- The moving half of the hinge at the foot of a drone's GPS mast, which folds 90° forward.
- Datum: the deck under the mast; z up.
- Hinge pin: 2 mm, across, at z = 7.7, pressed into a fixed fork. The fork is 6.95 in diameter, ends at z = 10.8 with a 0.5 chamfer, and has a slot 3.0 wide with its floor at z = 4.2.
- Above, the mast's steel stem ends in a 3.03 mm press seat, from z = 14 to 18.
- A sliding sleeve with a 7.0 bore locks the upright mast by covering fork and part together; its inner web comes down to z = 18.2. Lifted, its lower end is at z = 12.5.
- Load: a 50 g GPS puck 85 mm above the pin, at 3 g: 0.13 N m.
- Folded by hand daily, outdoors. 1,000 a year.

Round outside, because a sleeve has to slide over it, the knuckle is turned from 6061-T6 and anodised; only the tongue is milled.

The body is 6.95 mm across, the same as the fork, so the sleeve's 7.0 bore fits both and keeps them in line. It ends at z = 18, just under the sleeve's web, with a chamfer that leads the sleeve on.

The tongue is 2.9 mm thick in the 3.0 slot. Its end is a ball centred on the pin, so it turns freely, and folded flat it comes to rest on the slot's floor, 0.02 mm away. The shoulders above the tongue start 4.8 mm from the pin. The fork's chamfered corners reach at most 4.3 mm, so they pass.

The pin's hole is 2.03 mm, a running fit, since the fork grips the pin. In the top a 3.0 mm hole, 4.6 deep, takes the stem with 0.03 mm of interference.

The part in CadQuery (millimetres):

```python
"""Mast knuckle."""

import math

import cadquery as cq

PLAY = 0.05  # off the shaft of a running fit
MAST_POST_D = 7
MAST_SLOT = 3
MAST_PIN_Z = 7.7
MAST_PIN_D = 2
MAST_SHOULDER = 12.5
MAST_KNUCKLE_TOP = 18
MAST_PRESS_L = 4
MAST_POST_R = (MAST_POST_D - PLAY) / 2
MAST_TONGUE = MAST_SLOT - 0.1
MAST_LEAD_IN = 0.5
MAST_ROD_BORE = 3


def drilled(d, depth):
    """The room that a twist drill leaves below z = 0."""
    return (
        cq.Workplane("XZ")
        .polyline([(0, 0), (d / 2, 0), (d / 2, -depth), (0, -depth - 0.3 * d)])
        .close()
        .revolve(360, (0, 0), (0, 1))
    )


diagonal = MAST_POST_R * math.sqrt(0.5)
knuckle = (
    cq.Workplane("XZ")
    .moveTo(0, MAST_PIN_Z - MAST_POST_R)
    .threePointArc((diagonal, MAST_PIN_Z - diagonal), (MAST_POST_R, MAST_PIN_Z))
    .lineTo(MAST_POST_R, MAST_KNUCKLE_TOP - MAST_LEAD_IN)
    .lineTo(MAST_POST_R - MAST_LEAD_IN, MAST_KNUCKLE_TOP)
    .lineTo(0, MAST_KNUCKLE_TOP)
    .close()
    .revolve(360, (0, 0), (0, 1))
)
cheeks = (
    cq.Workplane("XY")
    .pushPoints([(s * (MAST_TONGUE + MAST_POST_D) / 2, 0) for s in (1, -1)])
    .box(MAST_POST_D, 2 * MAST_POST_D, MAST_SHOULDER, centered=(True, True, False))
)
pin_hole = (
    cq.Workplane("YZ", origin=(0, 0, MAST_PIN_Z))
    .circle(MAST_PIN_D / 2 + 0.015)
    .extrude(MAST_POST_D, both=True)
)
rod_bore = drilled(MAST_ROD_BORE, MAST_PRESS_L + 0.6).translate((0, 0, MAST_KNUCKLE_TOP))

result = knuckle.cut(cheeks).cut(pin_hole).cut(rod_bore)
```
